- Lifts one corner of a long-range quadcopter; turns counter-clockwise seen from above.
- Size class: 7 inch, so the tips stay within a 178 mm circle.
- Sits on a flat motor hub, 12 mm across. An M5 shaft stands 15 mm out of it, threaded from 4.5 mm up, and takes a flanged lock nut 6 mm high.
- The motor's bell, 34 mm across, turns with it; its rim is 3.5 mm below the seat.
- Thrust: 4.5 N in hover at about 10,000 rpm, 18 N at 20,000 rpm.
- Must survive grass and light knocks, and run smoothly without trimming.
- 1,000 a year.

A twisted blade that must balance as made wants a mould. I use polycarbonate, which is tough enough for grass. The gate is on the axis, so all blades fill alike, and the 5.1 mm bore is drilled afterwards.

Three blades reach 88.8 mm. Over the outer half the pitch is about 88 mm: at 60 mm radius the chord rises 3.6 mm in 15.4. Thickness falls from 3.4 mm near the hub to 1.2 mm at the tip. Between the round nose and the tapered tail it stays at 1.15 mm or more, so that the blade fills; a thinner one would drag less.

At 20,000 rpm a 2.2 g blade centred at 42 mm pulls with 0.0022 x 2,094² x 0.042 = 405 N, or 18 MPa over the 23 mm² root. Thrust adds bending of at least that order, so it needs a spin test. A 1 mm radius blends the roots into the 13 mm hub. The hub is 7 mm high, which puts the nut wholly on thread.

CAD program (CadQuery, mm):

```python
"""Propeller CCW."""

import math
import cadquery as cq

PROP_HUB_D, PROP_HUB_H, PROP_BORE, PROP_DRAFT, BLADES = 13, 7, 5.1, 1, 3
PROP_EDGE, PROP_BLEND = 0.5, 1  # trailing edge; radius from root to hub
PROP_NOSE, PROP_TAIL = 0.8, 2  # lengths of the round nose, and of the taper to the trailing edge
PROP_WALL = 1.15
PROP_STATIONS = (1, 0.94, 0.86, 0.75, 0.62, 0.48, 0.35, 0.23, 0.13, 0.06, 0.015, 0)  # parts of the chord, from the nose
PROP_CAMBER, PROP_CREST = 0.04, 0.35  # as parts of the chord: camber, and the place where the section is thickest
BLADE = ((3.5, -3.6, 3.6, 3.3, 1.8, 3.7), (9, -4.2, 4.8, 3.2, 3.2, 3.4), (14, -5.5, 6.3, 3.1, 4.8, 2.9), (21, -7.3, 8.4, 2.8, 6.2, 2.4),
         (30, -8.1, 9.5, 2.6, 6.7, 2), (40, -8, 9.6, 2.7, 5.7, 1.85), (50, -7.5, 9.2, 2.8, 4.6, 1.7), (60, -7, 8.4, 2.9, 3.6, 1.55),
         (70, -6.3, 7.2, 3, 2.7, 1.4), (79, -5.5, 5.6, 3.1, 2, 1.3), (85, -4.9, 4, 3.1, 1.5, 1.25), (88.8, -4.4, 0, 3, 0.7, 1.2))


def blade_line(row, lift):
    """Points across an aerofoil, with a round nose and a tapered tail, from trailing to leading edge: its back (lift 1), its camber line (0) or its face (-1)."""
    r, trailing, leading, mid, rise, thick = row
    chord, points = leading - trailing, []
    for u in PROP_STATIONS:
        swell = 1 - ((u - PROP_CREST) / (PROP_CREST if u < PROP_CREST else 1 - PROP_CREST)) ** 2
        nose, tail = max(0, 1 - u * chord / PROP_NOSE), max(0, 1 - (1 - u) * chord / PROP_TAIL)
        depth = (PROP_WALL + (thick - PROP_WALL) * swell) * math.sqrt(1 - nose ** 2) - (PROP_WALL - PROP_EDGE) * tail ** 2
        camber = mid + rise * (0.5 - u) + PROP_CAMBER * chord * 4 * u * (1 - u)
        points.append((leading - u * chord, camber + lift * math.hypot(1, rise / chord) * depth / 2))
    return points


def make_propeller_ccw():
    sections = []
    for row in BLADE:
        outline = [*blade_line(row, 1), *blade_line(row, -1)[-2::-1]]
        section = cq.Workplane("YZ", origin=(row[0], 0, 0)).spline(outline, parameters=list(range(len(outline)))).close()
        sections.append(section.val())
    blade = cq.Solid.makeLoft(sections)
    blades = [blade.moved(cq.Location((0, 0, 0), (0, 0, 1), 60 + i * 360 / BLADES)) for i in range(BLADES)]

    lean = PROP_HUB_H / 2 * math.tan(math.radians(PROP_DRAFT))
    hub = PROP_HUB_D / 2
    propeller = (
        cq.Workplane("XZ")
        .moveTo(hub - 2 * lean, 0)
        .threePointArc((hub, PROP_HUB_H / 2), (hub - 2 * lean, PROP_HUB_H))
        .lineTo(0, PROP_HUB_H)
        .lineTo(0, 0)
        .close()
        .revolve(360, (0, 0, 0), (0, 1, 0))
        .union(cq.Workplane().newObject(blades))
    )

    def is_root(e):
        middle = e.positionAt(0.5)
        return e.geomType() == "BSPLINE" and math.hypot(middle.x, middle.y) < hub + 0.1 and e.Length() > 5

    propeller = propeller.edges().filter(is_root).fillet(PROP_BLEND)
    return propeller.cut(cq.Workplane("XY").circle(PROP_BORE / 2).extrude(PROP_HUB_H))  # for an M5 shaft


result = make_propeller_ccw()
```
